Two clutches in a tripod head are each tightened by a nut on a fixed M5 stud of hardened steel, so 2,000 nuts a year are needed. Heights count from the seat of the thrust ball bearing that the nut presses. The bearing is 16 mm across and 5 mm high with an 8 mm bore, and has nothing else to centre its upper washer. The stud's thread runs from 2.8 to 17 mm, and its last 5 mm must stay free for two thin nuts that end the travel. A hand knob with a 14 mm bore slides on from 6.4 mm and is clamped at any angle by a set screw. Fingers turn the nut with 1.5 N m, for up to 3.6 kN of force.

Since the nut is turned under load on a hard steel stud, it is brass C360, which slides well on steel and turns quickly from bar.

A nose 7.98 mm across reaches 2.5 mm into the bearing and centres its upper washer. The shoulder above it presses the washer. The body is 13.98 mm across, a sliding fit in the knob, and left round so that the set screw can grip it at any angle.

The body is 6.8 mm high and ends at 11.8 mm, which leaves the two thin nuts their place on the stud. Nose and body together give 9 mm of engaged thread. At 3.6 kN its shear stress is about 32 MPa, counting four fifths of the thread's cylinder.

The model, in OpenSCAD:

```openscad
// Release nut. Runs on the stud, whose stop nuts keep it captive; its nose centres the thrust bearing, whose seat is at z = 0.

$fn = 96;

EDGE = 0.4;
PLAY = 0.04;
THRUST_BORE_D = 8;
THRUST_W = 5;
RELEASE_M = 5;
RELEASE_NUT_D = 14;
RELEASE_NUT_L = 6.8;
RELEASE_NOSE_Z = 2.5;

module nut() {
    bore_r = RELEASE_M / 2;
    nose_r = (THRUST_BORE_D - PLAY / 2) / 2;
    nut_r = (RELEASE_NUT_D - PLAY / 2) / 2;
    top_z = THRUST_W + RELEASE_NUT_L;

    rotate_extrude()
        polygon([
            [bore_r, RELEASE_NOSE_Z],
            [nose_r, RELEASE_NOSE_Z],
            [nose_r, THRUST_W],
            [nut_r, THRUST_W],
            [nut_r, top_z - EDGE],
            [nut_r - EDGE, top_z],
            [bore_r, top_z]
        ]);
}

nut();
```
